- Closes the mouth of a blind bore in the end of a titanium slider and holds a ceramic rod against the bore's far end.
- The bore is 1.25 mm in diameter and is threaded M1.6 for the first 2.5 mm.
- From 5.8 to 19.2 mm from the end face the bore's side is open to a window, through which a shoe reaches the rod and the bore vents.
- The rod, 1.2 mm in diameter, begins 2.8 mm from the slider's end face.
- Nothing may stand proud of that face.
- A shoe that slides along the rod drags it endwise with up to 2.5 N.
- Set once by hand at assembly; removable for service.
- Non-magnetic, for vacuum and 1.4 to 400 K.
- 600 a year, two in each slider.

The rod begins beyond the end of the thread, so a plain set screw could not reach it. This one carries a dog point, 1.1 mm in diameter and 0.9 mm long, which passes down the 1.25 mm bore. With 1.6 mm of threaded body the whole is 2.5 mm long: it meets the rod with its outer end 0.3 mm below the face. The thread in the bore runs 0.6 mm deeper than the body, so the screw can follow a slightly short rod. A slightly long one holds it further out: with ±0.1 mm on the rod's length and on the bore's depth and ±0.05 mm on the screw's length, by up to 0.25 mm. A threaded body of 1.9 mm, flush at nominal sizes, would then stand proud of the face by as much, which the brief forbids. This one stays at least 0.05 mm below it.

The load is small, so titanium is chosen because it is non-magnetic and shrinks with the slider. The screw is turned, with 0.1 mm chamfers on the threaded body. A head would stand proud, so a slot 0.35 mm wide and 0.5 mm deep takes the screwdriver.

The model, in build123d:

```python
"""Keel screw. Slotted M1.6 whose dog point clamps the ceramic rod endwise."""

from build123d import *

M1_6 = (1.6, 0.35)
GRUB_L = 2.5  # the rod begins 2.8 deep; the 0.3 between keeps the screw below the face if the rod is long
DOG_D = 1.1
DOG_L = 0.9
GRUB_CHAMFER = 0.1
SLOT_W = 0.35
SLOT_DEPTH = 0.5
HANGING = (Align.CENTER, Align.CENTER, Align.MAX)

with BuildPart() as screw:
    Cylinder(M1_6[0] / 2, GRUB_L - DOG_L, align=HANGING)
    chamfer(screw.edges().filter_by(GeomType.CIRCLE), GRUB_CHAMFER)
    Cylinder(DOG_D / 2, GRUB_L, align=HANGING)
    Box(SLOT_W, M1_6[0], SLOT_DEPTH, align=HANGING, mode=Mode.SUBTRACT)

result = screw.part
```
